This circuit board is also the chassis of a 0.55 kg classroom rover, which carries up to 0.1 kg more at the servo horn. Datum: centre line, x rearward, front axle at x = -80.5 mm, rear axle at 88.

- Gearboxes hang on M3 screws at x = -72.5 and 80, y = ±25.
- Side rails bolt on with M3 at x = -88.6 and 80, y = ±25, under 7 mm washers. Their inner faces are at y = ±30.
- A wheel held by hand twists its gearbox with 0.46 N·m.
- Servo horn at x = -88.6: 9 mm hub, four M3 holes on a 16.6 mm circle.
- Battery plate: M3 at (-14.5, 0) and (25.5, -10.5).
- Arduino headers: first pins at x = 17.2, rows at y = ±24.13.
- Two radio modules: two rows of ten pins, 2 mm pitch, 22 mm apart.
- Room for customers' own soldered circuits.
- Stay within the wheels, x = -107 to 115.
- 1,000 a year.

The board has to carry circuits and gearboxes at once, so it is FR4, etched and drilled as a four-layer board.

Width comes from the screws at y = ±25: a 7 mm washer there needs 28.5 mm, which gives 57 mm and leaves 1.5 mm to each rail. At 200 mm long it stops 7.5 mm behind the front of the wheels and 15 mm short of their rear, so the tyres hit walls first. The front corners are rounded to 13 mm.

Thickness is the usual 1.6 mm. A held wheel puts 460 N·mm into the board. On the 37 mm left between the grid's holes that is 29 MPa, which is little for FR4.

The horn pattern takes the nose. Behind it is a grid of 10 x 20 holes of 1 mm at 2.54 mm pitch for customers' circuits, then the radio rows, then the headers. Motor terminals sit at the long edges and the battery socket at the tail.

The part in CadQuery (millimetres):

```python
"""Main board."""

import math
import cadquery as cq

M3_HOLE = 3.2
BOARD_L, BOARD_W, BOARD_T, NOSE_R = 200, 57, 1.6, 13
BOLT_Y = 25
RAIL_BOLT_X = -88.6
FRONT_BOLT_X = -72.5
REAR_BOLT_X = 80
HORN_X, HORN_D, HORN_CIRCLE = -88.6, 9, 16.6  # servo horn pattern
NOSE_SLOT_Y, NOSE_SLOT_L = 9.2, 13
HOLDER_HOLES_X = (-71.5, -14.5)
PITCH, PIN_HOLE = 2.54, 1
GRID_X, GRID_COLUMNS, GRID_ROWS = -56, 10, 20
RADIO_X, RADIO_ROWS, RADIO_PITCH, RADIO_HOLE, BREAKOUT_ROWS = -29.4, (-26.2, -4.2, 4.2, 26.2), 2, 0.8, (-23.2, -7.5, 7.5, 23.2)  # XBee
HEADER_Y, HEADER_X = 9.5 * PITCH, 17.2  # Arduino shield pattern: the rows, and pins D0 and A5
DIGITAL_X = (HEADER_X + 3.5 * PITCH, HEADER_X + 12.1 * PITCH)
ANALOG_X = HEADER_X + 2.5 * PITCH
POWER_X = HEADER_X + 10.5 * PITCH
LAMP_HEADER = (95.7, -23.4)
CHARGER_HEADER = (96.3, 22.4)
BRIDGE_PORT = (64.4, -10.6)  # four empty holes on the USB bridge's handshake lines
TERMINAL_PITCH = 5
TERMINAL_HOLE = 1.3
TERMINAL_AT = (0.5, 24.5)
BATTERY_SOCKET, BATTERY_PIN_HOLE, BATTERY_PEG_X, BATTERY_PEG_HOLE = (90.6, 13.5), 1.2, 7.18, 1.7  # Molex Nano-Fit, which bears all four motors stalled
NANO_FIT = (2, 2.5, 0.64, 2.6, -0.9, 10.38, 5.94, 4.3)
TRAY_BOLTS = ((HOLDER_HOLES_X[1], 0), (25.5, -10.5))


def polar(radius, degrees):
    return radius * math.cos(math.radians(degrees)), radius * math.sin(math.radians(degrees))


def row(middle, count, pitch=PITCH):
    return [middle + (k - (count - 1) / 2) * pitch for k in range(count)]


CHASSIS_BOLTS = [(x, s * BOLT_Y) for x in (RAIL_BOLT_X, FRONT_BOLT_X, REAR_BOLT_X) for s in (-1, 1)]
SPARE_HOLES = [(HORN_X + x, y) for x, y in (polar(HORN_CIRCLE / 2, 90 * k) for k in range(4))] + [(HOLDER_HOLES_X[0], 0)]
BATTERY_PINS_Y = row(BATTERY_SOCKET[1], *NANO_FIT[:2])  # minus, plus
MAIN_SOCKETS = [(DIGITAL_X[0], -HEADER_Y, 8), (DIGITAL_X[1], -HEADER_Y, 8), (ANALOG_X, HEADER_Y, 6), (POWER_X, HEADER_Y, 8)]
JUMPER_STRIPS = [(*LAMP_HEADER, 2), (*CHARGER_HEADER, 2)]
BRIDGE_PORT_HOLES = [(BRIDGE_PORT[0], y) for y in row(BRIDGE_PORT[1], 4)]


def pin_holes(strips):
    return [(x, y) for middle, y, count in strips for x in row(middle, count)]


grid = [(GRID_X, y, GRID_COLUMNS) for y in row(0, GRID_ROWS)]

board = (
    cq.Workplane("XY")
    .box(BOARD_L, BOARD_W, BOARD_T, centered=(True, True, False))
    .edges("|Z and <X")
    .fillet(NOSE_R)
    .faces(">Z")
    .workplane(origin=(0, 0, BOARD_T))
    .pushPoints([(HORN_X, 0)])
    .hole(HORN_D)
    .pushPoints([(HORN_X - HORN_CIRCLE / 2, s * NOSE_SLOT_Y) for s in (-1, 1)])
    .slot2D(NOSE_SLOT_L, M3_HOLE - 0.2, 90)
    .cutThruAll()
    .pushPoints([*CHASSIS_BOLTS, *TRAY_BOLTS, *SPARE_HOLES])
    .hole(M3_HOLE)
    .pushPoints(pin_holes(MAIN_SOCKETS + JUMPER_STRIPS + grid + [(RADIO_X, y, 10) for y in BREAKOUT_ROWS]) + BRIDGE_PORT_HOLES)
    .hole(PIN_HOLE)
    .pushPoints([(x, y) for y in RADIO_ROWS for x in row(RADIO_X, 10, RADIO_PITCH)])
    .hole(RADIO_HOLE)
    .pushPoints([(x, s * TERMINAL_AT[1]) for s in (-1, 1) for x in row(TERMINAL_AT[0], 2, TERMINAL_PITCH)])
    .hole(TERMINAL_HOLE)
)
for x, diameter in ((0, BATTERY_PIN_HOLE), (BATTERY_PEG_X, BATTERY_PEG_HOLE)):
    board = board.pushPoints([(BATTERY_SOCKET[0] + x, y) for y in BATTERY_PINS_Y]).hole(diameter)

result = board
```
